Closes the dust bin of a robot vacuum, and serves to lift it out. Coordinates: robot's middle x = 0, floor z = 0, y to the tail; mm.

- Bin's rim at z 73.4: outside 136.3 × 48.8, corners 8, wall 2, every side leaning out 3°.
- Ledges on the bin's short sides at y 49 to 59: undersides at z 60, edges at x ±68.5 there and ±68.6 at the rim.
- The bay leaves 0.6 round the bin, and pockets beside the ledges out to x ±70.8.
- A cover closes over it: nothing above z 76. The surface round it is at z 75.4 and should run on level.
- The filter's top is at z 67, from x −18 to 57, its front face at y 56; it must not ride up. A rail of the bin, just as high, stands in front of it at x −20 to −15, from y 54.5.
- Load: bin and 0.1 kg of dust, about 2 N, lifted with thumb and finger. Opened at each emptying and rinsed.
- Quantity: 100,000 a year.

With 0.6 mm left above the surrounding surface there is no room for a handle, so the grip goes down into the lid. Two wells, 19 × 23 mm and 10 mm deep, leave a grip 8 mm wide between them to pinch. A man's thumb is about 20 mm wide near its tip, and would go only some 4 mm into wells 16 mm wide. So they take the 23 mm that there is room for, from y 28.5 to 51.5; with a 2 mm wall they join the lid's rim in front and still clear the filter's rail by 1 mm.

The lid is a 2 mm plate, level with its surroundings at z 75.4. A rim 2.8 mm deep fits inside the bin's wall with 0.1 mm to spare and keeps it in place.

A clip on each short side reaches down past the ledge and hooks under it by 0.5 mm. It is about 1.4 mm thick and bends over 13.4 mm, and its nose must spring out 0.65 mm to pass the ledge's top edge, so opening strains it by 1.5 × 1.4 × 0.65 / 13.4² = 0.8%. Moulded polycarbonate stands that at every emptying if the clip's root is rounded, and it stays clear for a look at the dust. Opening pulls on the inner corner at the root, and cracks could start there if it were sharp, so it has a radius of 0.5 mm. The ledge's top edge would stand 0.1 mm into that radius; the bin's designer is asked to bevel the edge by 0.4 mm, which clears it.

A rib hangs down to 0.1 mm above the filter and keeps it wedged in its seat.

The part in FreeCAD (millimetres):

```python
"""Bin lid."""

import math
import FreeCAD as App
import Part
from FreeCAD import Vector

DRAFT, FINE = 1, 0.6  # degrees: usual draft, and on tall ribs and cores
HULL = 3.5
THIN = 2
SIDES = (1, -1)  # left, right


def tan(degrees):
    return math.tan(math.radians(degrees))


BELLY = 10
FLOOR = BELLY + HULL
PLATE_TOP = 75.4
BIN_X, BIN_Y, BIN_TOP, BIN_LEAN = 65, (26.5, 69), PLATE_TOP - THIN, 3
FILTER_X = (-18, 57)
FILTER_Y = 56.5
FILTER_TOP = 67
HOOK_X, HOOK_Y, HOOK_Z = 68.8, 54, 60  # the catches of the bin's lid


def outline(x0, x1, y0, y1, z, r=0):
    """A rectangle at height z, its corners rounded."""
    if r == 0:
        corners = [Vector(x0, y0, z), Vector(x1, y0, z), Vector(x1, y1, z), Vector(x0, y1, z)]
        return Part.makePolygon(corners + corners[:1])
    up = Vector(0, 0, 1)
    arcs = [
        Part.makeCircle(r, Vector(x1 - r, y1 - r, z), up, 0, 90),
        Part.makeCircle(r, Vector(x0 + r, y1 - r, z), up, 90, 180),
        Part.makeCircle(r, Vector(x0 + r, y0 + r, z), up, 180, 270),
        Part.makeCircle(r, Vector(x1 - r, y0 + r, z), up, 270, 360),
    ]
    edges = []
    for a, b in zip(arcs, arcs[1:] + arcs[:1]):
        edges += [a, Part.makeLine(a.Vertexes[-1].Point, b.Vertexes[0].Point)]
    return Part.Wire(edges)


def block(x0, x1, y0, y1, z0, z1, r=0, draft=DRAFT, grow=0):
    """A block, at size on z0, that tapers toward z1; with a negative draft it widens."""
    (x0, x1), (y0, y1) = sorted((x0, x1)), sorted((y0, y1))
    wires = []
    for z in sorted((z0, z1)):
        g = grow - abs(z - z0) * tan(draft)
        wires.append(outline(x0 - g, x1 + g, y0 - g, y1 + g, z, r + g if r else 0))
    return Part.makeLoft(wires, True, True)


def bin_room(grow, z0, z1):
    """The bin's outside, grown: it leans out toward the top."""
    return block(-BIN_X, BIN_X, *BIN_Y, z0, z1, 5, -BIN_LEAN, grow + (z0 - FLOOR) * tan(BIN_LEAN))


def bin_grips(grow=0):
    """Two wells, for thumb and finger."""
    return [block(s * 4, s * 23, BIN_Y[0] + 2, BIN_Y[0] + 25, BIN_TOP + THIN, BIN_TOP - 8 - grow, 4, DRAFT, grow) for s in SIDES]


top = BIN_TOP + THIN
root = 0.5  # rounded at its root, where opening pulls
bend = root * (1 - math.sqrt(0.5))
hook = [(0, BIN_TOP - root), (0, HOOK_Z - 0.1), (-0.85, HOOK_Z - 0.1), (-0.85, HOOK_Z - 0.7), (0.4, HOOK_Z - 4), (1.3, HOOK_Z - 4), (1.5, top), (-2, top), (-2, BIN_TOP), (-root, BIN_TOP)]

lid = bin_room(0, BIN_TOP, top)
rim = bin_room(-THIN - 0.1, BIN_TOP - 2.8, BIN_TOP).cut(block(-BIN_X, BIN_X, *BIN_Y, BIN_TOP - 3, BIN_TOP, 5, DRAFT, -0.8))
rib = block(FILTER_X[0] + 3.5, FILTER_X[1] - 3.5, FILTER_Y + 1, FILTER_Y + 2.6, BIN_TOP + 0.5, FILTER_TOP + 0.1)  # holds the filter down
arms = []
for s in SIDES:
    points = [Vector(s * (HOOK_X + u), HOOK_Y - 6, z) for u, z in hook]
    middle = Vector(s * (HOOK_X - bend), HOOK_Y - 6, BIN_TOP - bend)
    arc = Part.Arc(points[-1], middle, points[0]).toShape()
    profile = Part.Wire(Part.makePolygon(points).Edges + [arc])
    arm = Part.Face(profile).extrude(Vector(0, 12, 0))
    arms.append(arm.common(block(-90, 90, HOOK_Y - 5, HOOK_Y + 5, top, HOOK_Z - 5, 0, FINE)))
lid = lid.multiFuse([rim, rib] + arms + bin_grips(THIN)).removeSplitter()
for grip in bin_grips():
    lid = lid.cut(grip)

result = lid.removeSplitter()
Part.show(result)
```
